A 60 mm fan cools the electronics of an indoor robot. Its outer face is exposed whenever the covers are off for service, and leads run close by.

- Fan: 60 x 60 x 15 mm, round air passage 57 mm across with a 24 mm hub.
- Four M4 screws on a 50 mm square pass through guard and fan into the frame.
- Fingers must not reach the blades.
- At least half of the fan's air passage should stay open.
- Nothing may stand out beyond the fan's square outline.
- No sharp edges for hands or leads. Dry air, no load but a pressing finger.
- 40 a year.

Fingers and airflow pull against each other here. Slots suit both: their width alone decides what gets in, and they can be as long as the air passage allows. Nine of them, 4 mm wide at 6 mm pitch, leave bars of 2 mm.

The blades set the width: they turn about 3 mm behind the guard, 4.4 mm from its outer face. Slots of 5 mm would keep a whole finger out, but a fingertip could press in: ISO 13857 asks for 10 mm between a slot of over 4 and up to 6 mm and the danger. For a slot of 4 mm, 2 mm of distance is enough. The frame sheet behind the fan has a grille too, and the blades turn as near to it, so its designer is asked for the same 4 mm slots.

The slots shorten from 56 mm at the middle to 26 mm at top and bottom, following the round passage and keeping clear of the screws. Outside the hub they open about 1,270 mm² of the passage's 2,100 mm², so just over 60% stays open.

The guard is a flat 60 x 60 mm square of 1.5 mm 5052 aluminium. Laser cutting makes outline, slots and 4.5 mm screw holes in one pass without a tool, and tumbling takes off the edges. In dry air the bare metal needs no coating. The narrowest places are the bars and the strip beyond each end of the middle slot, all 2 mm.

The model, in build123d:

```python
"""Fan guard."""

from functools import cache
from build123d import *

GUARD_T = 1.5
FAN_PITCH = (50, 50)
CLEAR = {3: 3.4, 4: 4.5, 5: 5.5, 6: 6.6, 8: 9}
UP = (0, 0, 1)
UNDER = (Align.CENTER, Align.CENTER, Align.MAX)
SIDES = (1, -1)  # right, left; or front, rear


def at(x, y, z, way=UP):
    """A place whose z axis points the given way and whose x axis is level."""
    way = Vector(way)
    return Location(Plane((x, y, z), (1, 0, 0) if abs(way.Z) > 0.999 else Vector(UP).cross(way), way))


def sunk(places, depth):
    return [p * Pos(0, 0, -depth) for p in places]


def grid(place, x, y):
    return [place * Pos(i * x / 2, j * y / 2) for i in SIDES for j in (SIDES if y else (0,))]


def block(w, l, z0, z1, radius=0, centre=(0, 0), mode=Mode.ADD, on=Plane.XY):
    with BuildSketch(on.offset(z0)) as sketch, Locations(centre):
        RectangleRounded(w, l, radius) if radius else Rectangle(w, l)
    extrude(sketch.sketch, z1 - z0, mode=mode)


def drill(d, places, depth=30):
    """Holes that run in from the given places."""
    with Locations(*sunk(places, -1)):
        Cylinder(d / 2, depth + 1, align=UNDER, mode=Mode.SUBTRACT)


def fan_slots(place, depth):
    """A grille of level slots, longest in the middle."""
    with BuildSketch(Plane(place)) as sketch:
        for k in range(-4, 5):
            with Locations((0, 6 * k)):
                SlotOverall((56, 54, 50, 42, 26)[abs(k)], 4)  # any wider, and a fingertip reaches the blades
    extrude(sketch.sketch, -depth, mode=Mode.SUBTRACT)


@cache
def make_fan_guard():
    with BuildPart() as guard:
        block(60, 60, 0, GUARD_T, 4)
        fan_slots(at(0, 0, GUARD_T), GUARD_T)
        drill(CLEAR[4], grid(at(0, 0, GUARD_T), *FAN_PITCH))
    return guard.part


result = make_fan_guard()
```
